- Upright shaft that turns a sweeping brush and takes its knocks.
- Datum: gearhead face, z downward toward the brush (mm).
- Drive: 8 mm hexagon from the gearhead, reaching to about z 15; 3.5 N m, 7 at peak, 200 rpm.
- Bearings: two 6003 (17 × 35 × 10) at z 7–17 and 32–42; the shaft parts their inner rings.
- Lip seal for a 17 mm shaft at z 44–51, fitted from below.
- Hub: bore 14, z 55 to 79, with a 5 × 5 × 16 key and a 14 × 20 × 1 shim above it. It stays on when the brush comes off.
- Brush: disc 254 mm across, slides over the hub, its underside at z 84; must come off without tools.
- Kerb strike: 600 N sideways at z 75. Upward push from the ground: up to 220 N, at worst at the disc's rim.
- Wet, gritty surroundings; 200 a year.

A push from the ground at the disc's rim sets the diameters. 220 N × 127 mm bends the spindle with 27.9 N m: 58 MPa on 17 mm at the lower bearing, 104 where the 14 mm seat begins and at most 137 at the keyway's upper end. A sideways strike gives less. At the lower bearing 600 N × 38 mm on 17 mm gives 47 MPa; where the 14 mm seat begins, 600 N × 21 mm gives 47 again, and at the keyway's upper end 600 N × 17 mm gives about 50. Stainless 303 yields at 190 MPa or more, so it bears these, and it resists rust under the seal.

For the seal's track, though, bare 303 is too soft: annealed, it has some 20 HRC, and a lip in wet grit needs about 55, or it wears a groove and leaks. So the track, from z 43 to 51.5, is hard-chromed, which gives it over 60 HRC. It is turned to 16.87 mm, plated with the rest of the shaft masked, and ground without lead to 16.97 mm, which leaves 0.05 mm of chrome. The chrome's edge at the cone is polished round, so that it doesn't cut the lip when the seal is fitted.

The shaft is turned, broached for the hexagon, milled for the key, chromed on the seal's track and ground on track and seats. A 21.4 mm collar, 15 mm long, holds the bearings apart.

Below the seal's track a cone leads down to a shoulder at z 54. The seal slips over it from below. The shoulder is only 0.5 mm high, so the shim spreads the hub's upward push: 220 N on 22 mm² is 10 MPa.

A groove at z 79, 13.4 mm in diameter, takes a circlip that keeps the hub on. Further down, at z 85.7, a 3.7 mm cross hole takes a spring clip just under the brush. Pulling that clip frees the brush and leaves the hub in place.

CAD program (FreeCAD, mm):

```python
"""Spindle."""

import math

import FreeCAD as App
import Part
from FreeCAD import Vector

BRUSH_UNIT = dict(shaft=17, width=10, ring=22.8, span=25)  # 6003-2RS
BEARING_Z = 7
SHAFT_Z = 4
HEX = 8
HEX_DEEP = 12
SEAL_CONE = 2.5  # the shafts lead into their seals on cones, 2 under the track at their start: DIN 3760
PRESS = 0.01
SLIP = 0.03
KEY = 5
KEY_L = 16
KEY_DEEP = 3
HUB_BORE = 14
HEX_PILOT = 8
HEX_PILOT_DEEP = 15
SPINDLE_SHOULDER, SPINDLE_CLIP, SPINDLE_PIN, SPINDLE_END = 55, 79, 85.7, 91
SPINDLE_GROOVE, PIN_HOLE, SHIM = (13.4, 1.1), 3.7, (20, 1)  # DIN 471, DIN 11024, DIN 988
BRUSH_KEY_Z = SPINDLE_SHOULDER + 3 + KEY_L / 2


def spun(points):
    """A plain piece of revolution, from its (r, z) profile."""
    corners = [Vector(r, 0, z) for r, z in points]
    face = Part.Face(Part.makePolygon(corners + corners[:1]))
    return face.revolve(Vector(0, 0, 0), Vector(0, 0, 1), 360)


def tube(inner, outer, low, high):
    return spun([(inner / 2, low), (outer / 2, low), (outer / 2, high), (inner / 2, high)])


def seats(unit):
    """Where the lower bearing begins and ends."""
    outer = BEARING_Z + unit["span"]
    return outer, outer + unit["width"]


def shaft_profile(unit, end):
    """From the motor's end over the collar between the bearings, then on through end."""
    r, collar, first, (second, last) = (unit["shaft"] + PRESS) / 2, unit["ring"] / 2 - 0.7, BEARING_Z + unit["width"], seats(unit)
    return [(r - 0.4, SHAFT_Z), (r, SHAFT_Z + 1), (r, first), (collar, first), (collar, second), (r, second), (r, last), (end[0][0], last + 1), *end]


def spindle_profile():
    """The seal's track has its finished size, with 0.05 of hard chrome on it."""
    r, end, shoulder = (BRUSH_UNIT["shaft"] - SLIP) / 2, (HUB_BORE - SLIP) / 2, SPINDLE_SHOULDER - SHIM[1]
    return shaft_profile(BRUSH_UNIT, [(r, shoulder - SEAL_CONE), (r - 1, shoulder), (end, shoulder), (end, SPINDLE_END - 1), (end - 1, SPINDLE_END)])


def hexagon(flat, z, height):
    r = flat / math.cos(math.radians(30))
    corners = [Vector(r * math.cos(math.radians(60 * i)), r * math.sin(math.radians(60 * i)), z) for i in range(6)]
    return Part.Face(Part.makePolygon(corners + corners[:1])).extrude(Vector(0, 0, height))


def keyway(x, z):
    r, half = KEY / 2, (KEY_L - KEY) / 2
    a, b = Vector(x, -r, z - half), Vector(x, r, z - half)
    c, d = Vector(x, r, z + half), Vector(x, -r, z + half)
    wire = Part.Wire([
        Part.Arc(a, Vector(x, 0, z - KEY_L / 2), b).toShape(),
        Part.LineSegment(b, c).toShape(),
        Part.Arc(c, Vector(x, 0, z + KEY_L / 2), d).toShape(),
        Part.LineSegment(d, a).toShape(),
    ])
    return Part.Face(wire).extrude(Vector(KEY, 0, 0))


def make_shaft(profile, key_z, key_d):
    shaft = spun([(0, profile[0][1]), *profile, (0, profile[-1][1])])
    shaft = shaft.cut(Part.makeCylinder(HEX_PILOT / 2, HEX_PILOT_DEEP, Vector(0, 0, SHAFT_Z)))
    shaft = shaft.cut(hexagon(HEX / 2 + 0.03, SHAFT_Z, HEX_DEEP))
    return shaft.cut(keyway(key_d / 2 - KEY_DEEP, key_z))


spindle = make_shaft(spindle_profile(), BRUSH_KEY_Z, HUB_BORE)
spindle = spindle.cut(tube(SPINDLE_GROOVE[0], HUB_BORE + 1, SPINDLE_CLIP, SPINDLE_CLIP + SPINDLE_GROOVE[1]))
spindle = spindle.cut(Part.makeCylinder(PIN_HOLE / 2, HUB_BORE + 1, Vector(-(HUB_BORE + 1) / 2, 0, SPINDLE_PIN), Vector(1, 0, 0)))

result = spindle
Part.show(result)
```
